Two upright walls form a robot's torso frame. Datum: centreline x 0; the waist pitch axis lies at z 20. The inner face is 58 mm from the robot's middle; one piece must serve left and right.

Threads or holes to match (x, z):
- waist saddle, M6: ±15, 46
- battery shelf, M4: ±55, 164; neck deck, M4: ±38, 381
- computer, M3: ±48, 175 and 277
- chest cover, M3: ±70, 135 and 270
- boards and back cover, M3 in the edges at x ±78: z 120, 150, 185, 305

Also:
- Waist drive at 0, 104, outside: 81 mm pilot, 12 mm long from y 56; six M4 on radius 45.5; 140 N m.
- Shoulder housing at 0, 338: six M4 on radius 50.5; 110 N m bending; leads pass through.
- Gantry shackle with 12 mm pin, above z 400, 80 kg.
- 200 a year.

Nearly everything in the torso bolts to this wall, so a flat plate is the natural form. It is 10 mm 6061-T6, cut on both sides; the drive seat is then bored and the edge holes are tapped in a jig.

Every pattern is the same front and back. Turned half round, the plate serves on the other side, which halves the number of programs and spares.

The shoulder's 110 N m puts about 110 / (3 × 0.0505) = 730 N on the most loaded M4 screw, whose hole is threaded through the whole plate. A 76 mm opening inside that ring passes the leads.

The large window is 120 mm wide, but narrows to 76 mm beside the computer's screws. Slots near the edges remove more weight.

At the top the plate grows into an eye, 36 mm wide with a 14 mm hole at z 408. Hanging from one eye alone, 80 kg gives 785 / 220 = 4 N/mm².

CAD program (CadQuery, mm):

```python
"""Cage side. The same front and back, so that it serves on either side."""

import cadquery as cq

SHOULDER_Z = 338
NECK_Z = 388
METRIC = {3: (0.5, 3.4, 6.1), 4: (0.7, 4.5, 7.6), 6: (1, 6.6, 11.2)}  # pitch, hole, bore

PLATE = 10
CAGE_Y = 58
CAGE_X = 78
SADDLE_Z = 40
TILT_Z = 104
TILT_NOSE = 81  # the pilot that a link holds
SHELF_Z = 160
DECK_TOP = NECK_Z - 1
COMPUTER_Z = 226
POWER_Z = 245
HOIST = (14, 18, 408)  # an eye on each side of the cage, for the gantry's shackles: hole, radius, height
THREAD_DEPTH = 6.5  # of the blind holes in the edges


def both(*points):
    """The points, then their mirror images in the first coordinate, so that half an outline closes."""
    return [*points, *[(-p[0], *p[1:]) for p in reversed(points) if p[0]]]


def corner(x, z):
    """Selects the edge through the plate at that corner."""
    return cq.selectors.NearestToPointSelector((x, CAGE_Y + PLATE / 2, z))


def outline(corners):
    """A polygon as thick as the plate; the third number rounds that corner."""
    body = (
        cq.Workplane("XZ", origin=(0, CAGE_Y, 0))
        .polyline([c[:2] for c in corners])
        .close()
        .extrude(-PLATE)
    )
    for x, z, radius in corners:
        body = body.edges(corner(x, z)).fillet(radius)
    return body


side = outline(both((32, SADDLE_Z - 2, 10), (CAGE_X, 88, 16), (CAGE_X, 330, 30), (46, DECK_TOP + 3, 12)))

# Hoisting eye
hole, r, z = HOIST
foot = DECK_TOP - 5
eye = (
    cq.Workplane("XZ", origin=(0, CAGE_Y, 0))
    .center(0, (foot + z) / 2)
    .slot2D(z - foot + 2 * r, 2 * r, 90)
    .extrude(-PLATE)
)
side = side.union(eye)
for x in (-r, r):
    side = side.edges(corner(x, DECK_TOP + 3)).fillet(10)

# Window
side = side.cut(
    outline(both((38, 162, 10), (38, 188, 6), (60, 188, 12), (60, 270, 12), (38, 270, 6), (38, 288, 10)))
)

# Slots, bores and screw holes from outside
_, saddle_hole, saddle_bore = METRIC[6]
_, clear_hole, head_bore = METRIC[4]
side = (
    side.faces(">Y").workplane(origin=(0, 0, 0))
    .pushPoints([(-59, 123), (59, 123)]).slot2D(58, 12, 90).cutThruAll()
    .pushPoints([(-59, 309), (59, 309)]).slot2D(38, 12, 90).cutThruAll()
    .pushPoints([(0, z)]).hole(hole)
    .pushPoints([(0, SHOULDER_Z)]).hole(76)
    .pushPoints([(0, TILT_Z)]).hole(TILT_NOSE)
    .pushPoints(both((15, SADDLE_Z + 6))).cboreHole(saddle_hole, saddle_bore, PLATE - 3.5)
    .pushPoints(both((55, SHELF_Z + 4), (38, DECK_TOP - 6))).cboreHole(clear_hole, head_bore, PLATE - 4)
    .pushPoints(both((48, COMPUTER_Z - 51), (48, COMPUTER_Z + 51), (70, 135), (70, 270))).hole(3)
)
side = side.faces(">Y").workplane(origin=(0, 0, SHOULDER_Z)).polarArray(50.5, 0, 360, 6).hole(4)

# Screws of the tilt drive, with their heads inside
side = (
    side.faces("<Y").workplane(origin=(0, 0, TILT_Z))
    .polarArray(45.5, 30, 360, 6)
    .cboreHole(clear_hole, head_bore, PLATE - 3)
)

# Tapped holes in both edges, blind with the core drilled on past the thread
pitch = METRIC[3][0]
points = [(CAGE_Y + 5, height) for height in (POWER_Z - 60, POWER_Z + 60, 120, 150)]
edge = cq.Workplane("YZ", origin=(CAGE_X, 0, 0))
threads = edge.pushPoints(points).circle(3 / 2).extrude(-THREAD_DEPTH)
cores = edge.pushPoints(points).circle((3 - pitch) / 2).extrude(-THREAD_DEPTH - 2 * pitch)
tapped = threads.union(cores)
side = side.cut(tapped).cut(tapped.mirror("YZ"))

result = side
```
